This part carries and swings a toy spider's left front leg. Datum: its pivot, at the height of the leg's root; x forward, y outward, z up, mm.

- Pivot: a fixed post, 4.5 across at its top (z 4), tapering 0.6° a side. Ribs at z −2.2 support whatever turns on it.
- Drive: a bar at z 2.2 to 3.8, with a crosswise slot 2.1 wide at (4.5, 7). It slides 1.2 each way and should swing the leg about 10°.
- Way out: heading 57° from forward, through an opening 13 wide, 10.7 from the pivot.
- Leg: its axis rises at 47° from a point 12.5 out. Its root has an oval hole, 5.1 wide and 4.1 high, from 1.7 to 8.6 along that axis, with a hollow behind. It is pushed on last and must neither turn nor pull off.

The soft leg folds at about 70 N mm. 100,000 a year.

The leg must not turn, so I carry its oval through the whole arm: 5 wide by 4 high from the pivot, round a 3.5 mm bend and up at 47° as the peg. It leaves 0.1 mm in the leg's hole for glue. Beyond the hole a 0.5 mm barb on the underside snaps into the hollow, and the tip tapers to lead in.

The material is nylon, tough enough for the snap and the knocks. At the folding moment the arm sees 70 / (π/32 × 5 × 4²) = 9 MPa.

The hub is 7 mm across and fills the height from the ribs to the bar, 4.4 mm. Its bore has the post's taper and 0.1 mm of play.

The slot lies √(4.5² + 7²) = 8.3 mm from the pivot, at 57°, right above the arm. A 2 mm pin can stand directly on it, with no separate crank. The bar's 1.2 mm then gives 9.4 to 10.5° each way.

The part in FreeCAD (millimetres):

```python
"""Left lever one. Its origin is on the pivot, at the height of the stub; the stub runs along +x and bends up into the peg."""

import math
import FreeCAD as App
import Part
from FreeCAD import Vector

DRAFT = 0.6
SEAM_THORAX = 20
LEAD_IN = 0.3  # chamfer at the tips of the drive pin and the fixed post
RUNNING_PLAY = 0.1  # across the greased bore
HEADINGS = (57, 78, 96, 118)
LEVER_REACH = (12.5, 10.5, 14.5, 8)
PIN_ARM = 7  # outboard and inboard in turn, so that neighbours swing against each other
DRIVE_PINS = ((4.5, PIN_ARM), (-1.5, -PIN_ARM), (-0.7, PIN_ARM), (-1.7, -PIN_ARM))
POST_D = 4.5
LEVER_HUB, DRIVE_PIN_D = 7, 2
BAR_Z = 22.2
BAR_THICK = 1.6
RETAINER_Z = 24
PEG, PEG_RISE, PEG_BEND = (5, 4), 47, 3.5  # oval, so that a leg cannot turn on it
PEG_GRIP, PEG_LENGTH, PEG_BARB, PEG_TIP = 8.7, 11.7, 0.5, 0.4  # the barb lies on the underside, where the mould frees it
SLOPE = math.tan(math.radians(DRAFT))


def post(at, d, root, tip):
    """An upright pin with a chamfered tip."""
    shank = Part.makeCylinder(d / 2, tip - LEAD_IN - root, Vector(*at, root))
    return shank.fuse(Part.makeCone(d / 2, d / 2 - LEAD_IN, LEAD_IN, Vector(*at, tip - LEAD_IN)))


def peg_plane(along, reach=0):
    """Square to the peg, so far from the bend of a lever of that reach; x lies sideways and y upward."""
    way = Vector(math.cos(math.radians(PEG_RISE)), 0, math.sin(math.radians(PEG_RISE)))
    turn = App.Rotation(Vector(0, 1, 0), Vector(-way.z, 0, way.x), way, "ZXY")
    return App.Placement(Vector(reach, 0, 0) + way * along, turn)


def half_oval(more, start):
    """Half of the peg's section, grown by more, counterclockwise from the start angle."""
    arc = Part.Ellipse(Vector(0, 0, 0), PEG[0] / 2 + more, PEG[1] / 2 + more).toShape(start, start + math.pi)
    return Part.Wire([arc, Part.makeLine(arc.Vertexes[1].Point, arc.Vertexes[0].Point)])


LEVER_FOOT, LEVER_TOP = SEAM_THORAX - PEG[1] / 2 - 0.2, BAR_Z


def post_form(at, play, z0, z1):
    """A stretch of a lever's post, or with play of the bore that turns on it; both have the same draft."""
    low, high = (POST_D + play + 2 * (RETAINER_Z - LEAD_IN - z) * SLOPE for z in (z0, z1))
    return Part.makeCone(low / 2, high / 2, z1 - z0, Vector(*at, z0))


k = 0

corner, foot, top = Vector(LEVER_REACH[k], 0, 0), LEVER_FOOT - SEAM_THORAX, LEVER_TOP - SEAM_THORAX
pin = App.Rotation(Vector(0, 0, 1), -HEADINGS[k]).multVec(Vector(*DRIVE_PINS[k], 0))

# The stub and the peg, with a round bend between them
half_bend = math.radians(PEG_RISE / 2)
setback = PEG_BEND * math.tan(half_bend)
bend_start = corner - Vector(setback, 0, 0)
bend_middle = bend_start + Vector(math.sin(half_bend), 0, 1 - math.cos(half_bend)) * PEG_BEND
bend_end = peg_plane(setback, LEVER_REACH[k]).Base
path = Part.Wire([
    Part.makeLine(Vector(0, 0, 0), bend_start),
    Part.Arc(bend_start, bend_middle, bend_end).toShape(),
    Part.makeLine(bend_end, peg_plane(PEG_GRIP, LEVER_REACH[k]).Base),
])
oval = Part.Ellipse(Vector(0, PEG[0] / 2, 0), Vector(0, 0, PEG[1] / 2), Vector(0, 0, 0))
lever = path.makePipeShell([Part.Wire([oval.toShape()])], True, False)

# The peg's point, and the barb on its underside
for barb in (0, PEG_BARB):
    sections = []
    for along, more in ((PEG_GRIP, barb), (PEG_LENGTH, -PEG_TIP)):
        section = half_oval(more, math.pi if barb else 0)
        section.Placement = peg_plane(along, LEVER_REACH[k])
        sections.append(section)
    lever = lever.fuse(Part.makeLoft(sections, True))

# The hub is drawn downward, which keeps its seam clear of the stub
lever = lever.fuse(Part.makeCylinder(LEVER_HUB / 2, top - foot, Vector(0, 0, top), Vector(0, 0, -1)))
lever = lever.fuse(post((pin.x, pin.y), DRIVE_PIN_D, 0, BAR_Z + BAR_THICK - SEAM_THORAX))
bore = post_form((0, 0), RUNNING_PLAY, LEVER_FOOT, LEVER_TOP).translated(Vector(0, 0, -SEAM_THORAX))

result = lever.cut(bore).removeSplitter()
Part.show(result)
```
